Please design the lower skin for the front end of a floor robot. It gets knocked, and it is what people see.

The datum is the robot's centre, with Y toward this end and angles from Y. The frame's rim, which you lie against, is an arc of radius 472 mm that runs into flats at X ±348 through 29 mm corners. The upper shell's edge lies 227 mm above the floor and comes down at Y 264 with a 16 mm corner. Your lower edge is at 68 mm.

M5 nuts in the welded rim sit 81 mm up, at ±20 and ±40 degrees and on the flats at Y 287. Their screws also hold the bumper's rail on the arc and a side rail on each flat, which lie on your outer face. A bumper cable in a 9.5 mm bushing passes at 26 degrees, toward +X. An obstacle sensor, 112 x 36 mm and centred 201 mm up, looks out from 12 mm behind the rim's outer face. Two light guides, 12 mm high and 23 degrees wide, are centred 220 mm up at ±30.5 degrees. We need 300 a year.

A moulded skin would need a large tool for 300 pieces a year. I cut this one flat from 3 mm 5052 aluminium by laser, with every opening in it, then roll the arc, bend the two end corners in a press brake and powder-coat it. It weighs about 1 kg, a third of the same band in steel, and the alloy takes the 32 mm corners easily.

The band is 158 mm high and runs back on the flats to Y 265, which leaves a 1 mm seam to the shell all round. Its upper end corners have a 15 mm radius to match.

The sensor's opening is about 160 x 48 mm, so the sensor has some 24 mm free on each side. The light guides reach the top edge, so their notches are open upward and leave no thin strip of metal above them. The screw holes are 6.6 mm for M5, because the nuts sit in a welded rim that won't be exact.

The model, in OpenSCAD:

```openscad
// Front band.

$fn = 96;

CHASSIS_R = 475;
CHASSIS_W = 351;
CORNER_R = 32;
WIDTH = 832;
SKIRT_Z = 68;
BUMPER_H = 26;
BAND_TOP = 226;
BAND_END = 265;
BAND_CORNER = 15;
SKIN_T = 3;
SCREW_Z = SKIRT_Z + BUMPER_H / 2;
BAND_SCREW_Y = 287;
BUMPER_SCREWS = [-40, -20, 20, 40];
BUMPER_LEAD = -26;
LIGHT_AT = 30.5;
LIGHT_ARC = 23;
LIGHT_Z = 220;
LIGHT_H = 12;
WINDOW_ARC = 19.5;
WINDOW_Z = 178;
CLEAR_M6 = 6.6;
GROMMET_HOLE = 9.5;  // hole in the sheet
BOTH = [-1, 1];

// A hole that runs down the -Z of its place.
module drill(d, depth) {
    translate([0, 0, -depth])
        cylinder(d = d, h = depth);
}

// The chassis seen from above.
module plan(inset) {
    offset(r = CORNER_R - inset)
        intersection() {
            circle(CHASSIS_R - CORNER_R, $fn = 360);
            square([2 * (CHASSIS_W - CORNER_R), 3 * CHASSIS_R], center = true);
        }
}

// A piece of a ring, centred so many degrees from +Y.
module sector(inner, outer, middle, arc, z, h) {
    translate([0, 0, z])
        rotate([0, 0, 90 + middle - arc / 2])
            rotate_extrude(angle = arc, $fn = 360)
                translate([inner, 0])
                    square([outer - inner, h]);
}

// A place on the round end of the chassis, looking outward.
module radial(angle, r, z) {
    rotate([0, 0, angle])
        translate([0, r, z])
            rotate([-90, 0, 0])
                children();
}

// Where a band is screwed to the rim: under the bumper's rail on the round end, and under the side rails on the flats.
module skirt_screws(r, z) {
    x = r - CHASSIS_R + CHASSIS_W;
    for (a = BUMPER_SCREWS)
        radial(a, r, z) children();
    for (s = BOTH)
        translate([s * x, BAND_SCREW_Y, z])
            rotate([0, s * 90, 0])
                children();
}

// A dark band seen from the side.
module band_outline() {
    translate([BAND_END, -50])
        offset(r = BAND_CORNER)
            offset(delta = -BAND_CORNER)
                square([CHASSIS_R, BAND_TOP + 50]);
}

module wall_cut(middle, arc, z) {
    sector(CHASSIS_R - 10, CHASSIS_R + 10, middle, arc, z, BAND_TOP);
}

difference() {
    intersection() {
        translate([0, 0, SKIRT_Z])
            linear_extrude(BAND_TOP - SKIRT_Z)
                difference() {
                    plan(0);
                    plan(SKIN_T);
                }
        rotate([90, 0, 90])
            linear_extrude(2 * WIDTH, center = true)
                band_outline();
    }

    wall_cut(0, WINDOW_ARC, WINDOW_Z);
    for (s = BOTH)
        wall_cut(s * LIGHT_AT, LIGHT_ARC, LIGHT_Z - LIGHT_H / 2);

    skirt_screws(CHASSIS_R + 1, SCREW_Z)
        drill(CLEAR_M6, SKIN_T + 2);
    radial(BUMPER_LEAD, CHASSIS_R + 1, SCREW_Z)
        drill(GROMMET_HOLE + 1, SKIN_T + 2);
}
```
